A prosthetic finger has one drive, at the knuckle. This rod makes the outer joint curl along with it. It runs inside the first finger segment between two 2 mm steel pins, one in the knuckle's base and one in the fingertip, 31.84 mm apart at all times.

The narrowest room across the finger is a 5.6 mm slot at the base. Seen from the side, three things come close. Near the base end, the 3 mm knuckle pin's centre comes within 4.5 mm of the line through your pins. Near the other end, 4.4 mm before the fingertip pin, a spring coil 5.5 mm across has its centre 3.9 mm from that line when the finger is open. On the knuckle pin's side, an edge inside the first segment then stands 2.6 mm from the line, 3.6 mm past the base pin.

The rated fingertip load pulls the rod with up to 290 N. It swings with every grip, and nobody will oil it. Four fingers a hand, 400 a year.

With no oil and steel pins at both ends, acetal is the natural choice: it slides dry, needs no bushes and is light. It is much weaker than metal, so I use most of the slot's width. The rod is 5 mm thick in the 5.6 mm slot.

The side view follows what it passes. Both flanks are hollowed, to 3.2 mm wide beside the knuckle pin and 2 mm beside the spring coil, where little more than 0.1 mm is left at full opening. That narrow neck is the weakest section: 290 N / (2 x 5 mm) = 29 MPa, under half of what acetal yields at. The eyes have radii of 3.1 and 2.5 mm. The taper from the larger eye clears the edge inside the first segment by 0.3 mm.

The outline is cut from plate by laser, which needs no tool. Both eyes are then reamed to 2.1 mm in a jig, because their spacing sets how far the fingertip curls.

The part in CadQuery (millimetres):

```python
"""Coupling rod."""

import math
import cadquery as cq

RUN = 0.1  # reamed over the size of a 2 mm pin that turns
FIRST_L = 33
FIRST_ANGLE = 38
PIN = 2
ROD_ROOT = (6.5, -24)
ROD_END = (5.9, 131)
ROD_T = 5


def sin(a):
    return math.sin(math.radians(a))


def cos(a):
    return math.cos(math.radians(a))


def swung(r, angle, about=(0, 0)):
    """(x, z) at r from about, turned from straight down toward -x."""
    return about[0] - r * sin(angle), about[1] - r * cos(angle)


MIDDLE_AT = swung(FIRST_L, FIRST_ANGLE)
ROD_A, ROD_B = swung(*ROD_ROOT), swung(*ROD_END, MIDDLE_AT)
ROD_L = math.dist(ROD_A, ROD_B)


def belt(circles):
    """A closed wire that runs anticlockwise round circles (x, y, radius); a negative radius is a hollow."""
    normals, ends = [], []
    for (x0, y0, r0), (x1, y1, r1) in zip(circles, circles[1:] + circles[:1]):
        normals.append(math.degrees(math.atan2(y1 - y0, x1 - x0) - math.acos((r0 - r1) / math.hypot(x1 - x0, y1 - y0))))
    for k, (x, y, r) in enumerate(circles):
        turn = (normals[k] - normals[k - 1]) % 360 - 360 * (r < 0)
        angles = [normals[k - 1] + turn * f for f in (0, 0.5, 1)]
        ends.append([(x + r * cos(a), y + r * sin(a)) for a in angles])

    outline = cq.Workplane("XY").moveTo(*ends[-1][2])
    for start, middle, end in ends:
        outline = outline.lineTo(*start).threePointArc(middle, end)
    return outline.close()


def rod_outline():
    flank = [(7.6, 7, -6), (7, ROD_L - 4.9, -6)]
    return belt([(0, 0, 3.1), *flank, (0, ROD_L, 2.5), *[(-x, y, r) for x, y, r in flank[::-1]]])


rod = (
    rod_outline()
    .extrude(ROD_T)
    .faces(">Z")
    .workplane(origin=(0, 0, ROD_T))
    .pushPoints([(0, 0), (0, ROD_L)])
    .hole(PIN + RUN)
)

result = rod
```
